This closes the front of a three-pole 480 V breaker. Datum: back plate, load end, centre line (x, y up, z forward, mm).
- Base: rim at z 54, with a rebate 101.2 wide, y 22.7–136.3, down to z 46; pilot holes 14 deep for 3.5 x 16 tapping screws at x ±17.45, y 7.8 and 152.5.
- M4 panel screws pass at x ±17.45 and ±52.35, y 18.25 and 142.05.
- Wire screws Ø10, tops at z 55, x 0 and ±34.9, y 12.2 and 148.1: driver access.
- Handle: pivot y 79.5, z 33; swings 18° up, 13° down; grip 11.6 wide; skirt 17 wide, radius 49.7.
- Test button: head Ø9.6 x 2, journal Ø6.5, x 43.2, y 34.6; turns 16°.
- Arc chutes reach z 67.4.
- Shafts to cap in the base: Ø11 (y 73, z 18), Ø6 (y 43.5, z 40.8).
- Door: z 82, opening 76 x 30 centred on y 80.15.
- Arc heat and pressure; 60,000 yearly; straight-opening moulds.

Arc heat rules out a plastic that softens, so I use compression-moulded BMC, with the front in the cavity and the rooms on the core.

The face lies at z 80.2, behind the door. Only a surround, about 26 x 69, rises through the opening to 85.7. Its 12.8 wide slot leaves over 0.5 beside the grip. Under it a recess of radius 50.3 clears the skirt by 0.6 and still leaves a 2.4 roof at its crest.

A lap reaches 7.75 into the base with 0.25 of play, so gas finds no straight seam at the outer walls. Tongues do the same between poles. The ceiling over the chutes is at z 68, 0.6 above them.

Screw seats at z 57 put 3 under each head and 13 of thread into the base. Fingers reach down and cap the shafts' bearings. The button sits in a counterbore at z 78.6, 0.4 proud, and two pegs below limit its turn to 16°.

The model, in CadQuery:

```python
"""Cover."""

from math import atan2, degrees, radians, tan
import cadquery as cq

LENGTH, WIDTH, DEPTH, PITCH = 160.3, 104.8, 85.7, 34.9
POLES, PARTITIONS = (-PITCH, 0, PITCH), (-PITCH / 2, PITCH / 2)
DRAFT, END_WIDTH = 0.6, 104.4
SEAM, LEDGE, LOW_STEP, TOP_STEP, FACE = 54, 75, 75.4, 76, 80.2
LOW_STEP_Y, FACE_Y, TOP_STEP_Y = 20.5, (27.2, 119.7), 135.6
SURROUND_W, SURROUND_Y = 26, (47, 116.2)
SLOT_W, SLOT_Y = 12.8, (62.4, 101.6)
BADGE_W, BADGE_Y = 10, 37.3
LABEL_W, LABEL_L, LABEL_T, LABEL_X, LABEL_Y = 36, 60.5, 0.25, 32.8, 88.4
WINDOW_W = 17.6
WINDOW_L = 15
LUG_Y = 12.2
MOUNT_Y, MOUNT_D, MOUNT_BORE, BORE_FLOOR = 18.25, 5.2, 9.5, 61  # panel pattern 123.8 x 34.9, No. 8 or M4 screws
COVER_SCREW_Y, COVER_SCREW_BORE, COVER_SCREW_SEAT = 7.8, 7.5, 57
CORNER_X, CORNER_Y, CORNER_D, CORNER_BOSS = 47.3, 4.8, 4.8, 5.7
STEP_HOLES = ((POLES, 129.6, 2.8), (PARTITIONS, 126.4, 4.2))
EJECTOR_D = 4.4
EJECTOR_MARKS = ((11.4, 157.4), (23.7, 157.4), (46.8, 148.7), (46.8, 12), (PITCH, 2.5), (11.4, 2.5), (0, 2.5))
SHELF = 22
LUG_SEAT_W = 16.5
CHANNELS, CHANNEL_Y = (26.8, 31.6, 26.8), (25, 107.5)
ARC_ROOM_W, ARC_ROOM_Y, FLUE_W, SCREEN_Y = 26.6, (110, 134), 22, (138.2, 140.6)
ARC_CEILING, LOW_CEILING, CEILING, CEILING_Y = 68, 70, 77, 30
TONGUE_W, TONGUE_H, LUG_TONGUE_X, LUG_TONGUE_Y = 1.9, 2.8, 11.5, (3, 24.9)  # labyrinths in the seam
LAP_W, LAP_Y, INNER_SEAM, LAP_GAP = 101.2, (22.7, 136.3), 46, 0.25  # the cover reaches into the base all round the poles
WALL_W = PITCH - (CHANNELS[0] + CHANNELS[1]) / 2
WALL_X = (CHANNELS[1] + WALL_W) / 2
STRAP_W = 12
STRAP_T = 2
TERMINAL = SHELF + STRAP_T
PLAY = 0.15
YOKE_PIVOT = (79.5, 33)
CROSSBAR_AXIS = (73, 18)
TRIP_AXIS = (43.5, 40.8)
CROSSBAR_D = 11
SKIRT_R = 49.7
SKIRT_W = 17
SKIRT_GAP = 0.6
TRIP_BAR_D = 6
MAGNET_T = 2
BUTTON_X = 43.2
BUTTON_Y = 34.6
BUTTON_D = 9.6
BUTTON_SEAT = 78.6
BUTTON_BORE = 10.4
JOURNAL_D = 6.5
JOURNAL_L = 4.8
LEVER_T = 3
LEVER_W = 4
LEAF_L = 50
LEAF_T = 1.1
LEAF_X = 2
LEAF_PRELOAD = 0.4
TEST_TURN = 16
STOP_D = 4
STOP_R = 11


def both_ends(xs, y):
    return [(x, end) for end in (y, LENGTH - y) for x in xs]


LUGS = both_ends(POLES, LUG_Y)
COVER_SCREWS = both_ends(PARTITIONS, COVER_SCREW_Y)
MOUNTS = both_ends((-1.5 * PITCH, *PARTITIONS, 1.5 * PITCH), MOUNT_Y)
CORNERS = both_ends((-CORNER_X, CORNER_X), CORNER_Y)
LUG_TONGUES = [x + side * LUG_TONGUE_X for x in POLES for side in (-1, 1)]
TONGUES = (((-WALL_X, WALL_X), LAP_Y[0] + 1, LAP_Y[1] - 1, INNER_SEAM + LAP_GAP), (LUG_TONGUES, *LUG_TONGUE_Y, SEAM),
           (LUG_TONGUES, LENGTH - LUG_TONGUE_Y[1], LENGTH - LUG_TONGUE_Y[0], SEAM))


def block(width, ys, zs, xs=(0,), corner=0, draft=DRAFT):
    """Pads or pockets that narrow from the first level of zs to the second."""
    plan = cq.Sketch().rect(width, ys[1] - ys[0])
    if corner:
        plan = plan.vertices().fillet(corner)
    plane = cq.Plane((0, sum(ys) / 2, zs[0]), (1, 0, 0), (0, 0, zs[1] - zs[0]))
    pad = cq.Workplane(plane).placeSketch(plan).extrude(abs(zs[1] - zs[0]), taper=draft).val()
    return cq.Workplane("XY").pushPoints([(x, 0) for x in xs]).eachpoint(lambda loc: pad.moved(loc))


def cored(d, places, zs, draft=DRAFT):
    """Round holes or bosses that narrow from the first level of zs to the second."""
    height = abs(zs[1] - zs[0])
    start, way = cq.Vector(0, 0, zs[0]), cq.Vector(0, 0, zs[1] - zs[0])
    if draft:
        core = cq.Solid.makeCone(d / 2, d / 2 - height * tan(radians(draft)), height, start, way)
    else:
        core = cq.Solid.makeCylinder(d / 2, height, start, way)
    return cq.Workplane("XY").pushPoints(places).eachpoint(lambda loc: core.moved(loc))


def cross_hole(d, centre, length=WIDTH):
    return cq.Workplane("YZ").moveTo(*centre).circle(d / 2).extrude(length / 2, both=True)


JOURNALS = ((CROSSBAR_AXIS, CROSSBAR_D / 2 + PLAY, DRAFT), (TRIP_AXIS, TRIP_BAR_D / 2 + PLAY, 30))  # the trip bar swings in over a slope


def bearing_finger(x, axis, r, slope, width, start, gap):
    """The finger that fills the way down to a bearing in a partition, from start above the axis."""
    sections = []
    for rise in (start, INNER_SEAM + LAP_GAP - axis[1]):
        near, far = (rise * tan(radians(angle)) for angle in (DRAFT, slope))
        section = cq.Workplane("XY", origin=(x, axis[0] + (far - near) / 2, axis[1] + rise))
        sections.append(section.rect(width + 2 * near, 2 * (r - gap) + near + far).val())
    return cq.Workplane(obj=cq.Solid.makeLoft(sections, True))


cover = (
    block(END_WIDTH, (LOW_STEP_Y, FACE_Y[1]), (SEAM, LOW_STEP))
    .cut(cored(MOUNT_BORE + 4, MOUNTS[1:3], (LOW_STEP, LEDGE), draft=0))
    .union(block(END_WIDTH, (0, LENGTH), (SEAM, LEDGE)))
    .union(block(WIDTH, (FACE_Y[0], TOP_STEP_Y), (SEAM, TOP_STEP)))
    .union(block(WIDTH, (FACE_Y[0], FACE_Y[1] + 0.3), (SEAM, FACE)))
    .cut(block(2 * LABEL_X + LABEL_W + 1, (LABEL_Y - LABEL_L / 2 - 0.8, LABEL_Y + LABEL_L / 2 + 0.3), (FACE, FACE - LABEL_T), corner=1))
    .cut(block(BADGE_W, (BADGE_Y, SURROUND_Y[0] + 1), (FACE, FACE - 0.6)))
    .union(block(SURROUND_W, SURROUND_Y, (FACE - 1, DEPTH), corner=1.2, draft=4))
    .faces(">Z").edges().fillet(0.4)
)

# lug windows, whose outer corners give way to the corner holes
for x, y in LUGS:
    cover = cover.cut(block(WINDOW_W, (y - WINDOW_L / 2, y + WINDOW_L / 2), (LEDGE, SEAM), [x], 1.2))
corner_boss = cq.Solid.makeCone(CORNER_BOSS + 0.3, CORNER_BOSS, LEDGE - SEAM, angleDegrees=140)
for x, y in CORNERS:
    heading = degrees(atan2(LENGTH / 2 - y, -x))
    place = cq.Location((x, y, SEAM), (0, 0, 1), heading - 70)
    cover = cover.union(cq.Workplane(obj=corner_boss.moved(place)))
cover = (
    cover.cut(cored(CORNER_D, CORNERS, (LEDGE, BORE_FLOOR)))
    .cut(cored(MOUNT_BORE, MOUNTS, (TOP_STEP, BORE_FLOOR)))
    .cut(cored(MOUNT_D, MOUNTS, (BORE_FLOOR, SEAM)))
    .cut(cored(COVER_SCREW_BORE, COVER_SCREWS, (LEDGE, COVER_SCREW_SEAT)))
    .cut(cored(4.2, COVER_SCREWS, (COVER_SCREW_SEAT, SEAM)))
    .cut(cored(EJECTOR_D, sorted({(side * x, y) for x, y in EJECTOR_MARKS for side in (-1, 1)}), (LEDGE, LEDGE - 0.2)))
)
for xs, y, d in STEP_HOLES:
    places = [(x, y) for x in xs]
    cover = cover.cut(cored(d, places, (TOP_STEP, ARC_CEILING + 2)))
    cover = cover.cut(cored(1.35 * d, places, (TOP_STEP, TOP_STEP - d / 4), draft=45))

# the lap and the rooms inside it
cover = cover.union(block(LAP_W - 2 * LAP_GAP, (LAP_Y[0] + LAP_GAP, LAP_Y[1] - LAP_GAP), (SEAM, INNER_SEAM + LAP_GAP), corner=2))
for x, width in zip(POLES, CHANNELS):
    cover = cover.cut(block(width, CHANNEL_Y, (INNER_SEAM, LOW_CEILING), [x], 2))
    cover = cover.cut(block(width, (CEILING_Y, CHANNEL_Y[1]), (INNER_SEAM, CEILING), [x], 2))
cover = (
    cover.cut(block(WINDOW_W, (LAP_Y[0], CEILING_Y), (INNER_SEAM, ARC_CEILING), POLES))
    .cut(block(ARC_ROOM_W, ARC_ROOM_Y, (INNER_SEAM, ARC_CEILING), POLES, 1))
    .cut(cross_hole(2 * (SKIRT_R + SKIRT_GAP), YOKE_PIVOT, SKIRT_W + 2 * SKIRT_GAP))
    .cut(block(SLOT_W, SLOT_Y, (DEPTH, CEILING)))
)

# tongues, screens that shut the lugs off from trip units and flues, and fingers that cap the bearings
for xs, *ys, z in TONGUES:
    cover = cover.union(block(TONGUE_W, ys, (z, z - TONGUE_H), xs))
cover = (
    cover.union(block(LUG_SEAT_W - 0.2, (LAP_Y[0] - 2.5, LAP_Y[0]), (SEAM, TERMINAL + MAGNET_T + 0.5), POLES))
    .union(block(FLUE_W - 2 * LAP_GAP, SCREEN_Y, (SEAM, SHELF - 1), POLES))
    .cut(block(STRAP_W + 0.8, (SCREEN_Y[0] - 1, SCREEN_Y[1] + 1), (SHELF - 1, TERMINAL + 0.3), POLES))  # holds the line strap down
)
for axis, r, slope in JOURNALS:
    for x in (-WALL_X, WALL_X):
        cover = cover.union(bearing_finger(x, axis, r, slope, WALL_W - 0.8, 0.75 * r, LAP_GAP))
    cover = cover.cut(cross_hole(2 * r, axis))

# bearing of the test button, its two stops, and the boss for its spring arm
boss = BUTTON_SEAT - JOURNAL_L + 0.2
stops = [
    (cq.Location((BUTTON_X, BUTTON_Y, 0), (0, 0, 1), angle) * cq.Location((-STOP_R, side * (LEVER_W + STOP_D) / 2, 0))).toTuple()[0][:2]
    for side, angle in ((-1, 0), (1, -TEST_TURN))
]
leaf_end = BUTTON_Y + LEAF_L
cover = (
    cover.union(block(BUTTON_D + 4, (CEILING_Y - 1, BUTTON_Y + 7), (CEILING, boss), [BUTTON_X]))
    .cut(cored(BUTTON_BORE, [(BUTTON_X, BUTTON_Y)], (FACE, BUTTON_SEAT)))
    .cut(cored(JOURNAL_D + 0.25, [(BUTTON_X, BUTTON_Y)], (boss, BUTTON_SEAT), draft=0))
    .union(cored(STOP_D, stops, (CEILING, boss - LEVER_T)))
    .union(block(4, (leaf_end - 4, leaf_end - 1), (CEILING, boss - LEVER_T - 1), [BUTTON_X + LEAF_X + LEAF_T / 2 - LEAF_PRELOAD + 2], 1))
)

result = cover
```
